An emergency weight must leave the flooded nose of an underwater vehicle at any pitch and roll, without jamming. Design the sleeve that leads it out downward.

Heights are from the hull's axis, and everything is centred on the magnet's upright axis. The shelf above is 44 wide, with its underside at 15 and one M4 screw in the middle. The magnet, 40 across and 25 high, has its back at 12 and is held by that screw. Its lead leaves 13 to port, through a slot 10 wide that is open to the shelf's port edge, and carries a plug 13 across. A spring 46.5 across and 75 long when free surrounds the magnet. Squeezed to 25, it pushes up on the sleeve and down on the weight with 40 N. The steel weight, 48 across and 70 long, hangs from height -13.

The fairing's inside lies 86 from the hull's axis at 28 aft of the magnet, 83.4 beside it and 78.4 at 28 forward. Under the magnet it has an opening 53 across. Ballast stacks stand 29 to each side, and end 19 aft of the magnet's axis. An altimeter 32 across hangs from the shelf 47 forward of it. The sleeve must not turn on the shelf. Sea water and sand get in. Make 12 a year.

A jam is what this part must prevent, so the bore is 50: 1 mm of room all round the weight, also with some sand. The 3 mm wall makes 56 outside, over 6 mm clear of the stacks and 3 mm clear of the altimeter.

The lower end follows the fairing's curve at a gap of 1 mm, so the weight is guided right to the skin. That slanting curved edge, with roof and lips in one piece, suits powder printing in PA12. The nylon needs no coating in sea water and lets the steel slide.

The 3 mm roof is clamped between shelf and magnet by the existing screw, and gives the spring its seat. Two lips stand up beside the shelf, 44.6 apart, and stop the sleeve from turning. A 15 mm hole passes the lead's plug.

As the weight leaves, water must fill the space behind it. Vents of 8 mm in the sides let it in, so suction slows the weight but does not hold it.

The spring decides whether the weight gets out. One 75 long when free pushes for 50 mm, and the weight must travel 72 to leave the sleeve. With the vehicle on its back the weight, 8.4 N in water, comes to rest after about 40 mm and stays in; on its side it can hang half out. So the spring's designer is asked for one 130 long when free, at 0.4 N/mm, of 2.25 wire and still 46.5 across. That gives 42 N as fitted, and still 11 N as the weight's top passes the skin, more than the 8.4 N it must lift. Its 6.5 working coils close to about 19, within the 25 they have, and it clears the magnet by 1 mm all round, so the sleeve takes it without a change. The vehicle must not dive with the shorter spring. The model below holds only the sleeve.

CAD program (build123d, mm):

```python
"""Weight guide. A sleeve from the shelf to the nose's skin; the magnet clamps its roof, and two lips keep it from turning."""

from build123d import *

BULKHEAD_X = 1910
NOSE_X = 1916
LENGTH = 2104
CLEAR = {3: 3.4, 4: 4.5, 5: 5.5, 10: 10.5}
HULL_D = 180
HULL_R = HULL_D / 2
BULKHEAD_FACE = 10
WET_PLUG_D = 13
NOSE_L, NOSE_WALL, NOSE_BORE, NOSE_BORE_L = LENGTH - NOSE_X, 3.5, 172, 22
NOSE_ROOM = [(NOSE_BORE_L, NOSE_BORE / 2), (116, 82), (NOSE_L - NOSE_WALL, 39), (NOSE_L - NOSE_WALL, 0)]
BRACKET_X = BULKHEAD_X + BULKHEAD_FACE
BRACKET_W = 44
SHELF_Z = 15
WEIGHT_AT = 47
MAGNET_LEAD_Y = 13
GUIDE_BORE, GUIDE_WALL, GUIDE_GAP, GUIDE_VENT_D = 50, 3, 1, 8  # leads the weight out at any pitch and roll
MAGNET_Z = SHELF_Z - GUIDE_WALL
PRINT_PLAY = 0.3


def drilled(places, d, depth):
    with Locations(*places):
        Hole(d / 2, depth)


def rod(d, low, high, mode=Mode.ADD):
    """A cylinder along z."""
    with Locations((0, 0, low)):
        Cylinder(d / 2, high - low, align=(Align.CENTER, Align.CENTER, Align.MIN), mode=mode)


def block(x, y, z, mode=Mode.ADD):
    """A box between pairs of limits."""
    with Locations((sum(x) / 2, sum(y) / 2, sum(z) / 2)):
        Box(x[1] - x[0], y[1] - y[0], z[1] - z[0], mode=mode)


def both(size):
    return -size / 2, size / 2


outer, nose_base = GUIDE_BORE + 2 * GUIDE_WALL, NOSE_X - BRACKET_X - WEIGHT_AT
room = [(nose_base + x, max(r - GUIDE_GAP, 0)) for x, r in NOSE_ROOM]
with BuildPart() as guide:
    with BuildSketch():
        with BuildLine():
            Bezier(*room)
            Polyline(room[-1], (room[0][0], 0), room[0])
        make_face()
    revolve(axis=Axis.X)
    rod(outer, -HULL_R, SHELF_Z + GUIDE_WALL, Mode.INTERSECT)
    rod(GUIDE_BORE, -HULL_R, MAGNET_Z, Mode.SUBTRACT)
    block(both(outer), both(BRACKET_W + 2 * PRINT_PLAY), (SHELF_Z, SHELF_Z + GUIDE_WALL), Mode.SUBTRACT)
    drilled([(0, 0, SHELF_Z)], CLEAR[4], GUIDE_WALL + 1)
    drilled([(0, MAGNET_LEAD_Y, SHELF_Z)], WET_PLUG_D + 2, GUIDE_WALL + 1)  # passes the magnet's plug
    drilled([Rot(90, 0, 0)], GUIDE_VENT_D, outer)  # lets water in behind the weight

result = guide.part
```
